A small watch head hangs on the spring bar of a larger wristwatch. This part is the hinge barrel that the bar passes through.

- The larger watch has 20.0 mm between its lugs and a spring bar 1.8 mm in diameter.
- The bar's axis lies 2.2 mm outside the flat end face of the head's case. The case is 316L stainless steel, and its end will be shaped to hold whatever barrel is chosen.
- The bracelet pulls with up to 100 N, square to the axis.
- The barrel turns on the bar with every movement of the wrist, in sweat and water, and its ends rub on polished lugs.
- It is in plain sight beside polished steel.
- 3,000 a year.

The barrel is a plain length of 316L stainless tube, the case's own steel, so that it can be brazed to the case and polished with it. The low carbon keeps it resistant to sweat after the heat of brazing. Tube stock brings the long bore ready made; the shop only saws it and turns the ends.

The length is 19.9 mm, which leaves 0.05 mm a side between the lugs. The 2 mm bore gives the 1.8 mm bar 0.2 mm of play to turn in. An outside diameter of 4 mm leaves a 1 mm wall and stays 0.2 mm off the case's end face. The pull is small for it: 100 N over 1.8 x 19.9 mm is 2.8 MPa of bearing pressure if the bar bears along its whole length.

Both mouths are countersunk to 2.3 mm to lead the bar in. The outer edges are rounded by 0.3 mm, so that they don't scratch the lugs.

The model, in CadQuery:

```python
"""Cross tube."""

import cadquery as cq

TUBE_D, TUBE_BORE, TUBE_L, TUBE_EDGE = 4, 2, 19.9, 0.3  # for a 20 mm lug gap and a 1.8 mm spring bar
TUBE_MOUTH = 2.3  # countersunk at both ends

tube = (
    cq.Workplane("XY")
    .cylinder(TUBE_L, TUBE_D / 2)
    .edges("%CIRCLE")
    .fillet(TUBE_EDGE)
    .faces(">Z")
    .workplane()
    .cskHole(TUBE_BORE, TUBE_MOUTH, 90)
    .faces("<Z")
    .workplane()
    .cskHole(TUBE_BORE, TUBE_MOUTH, 90)
)

result = tube
```
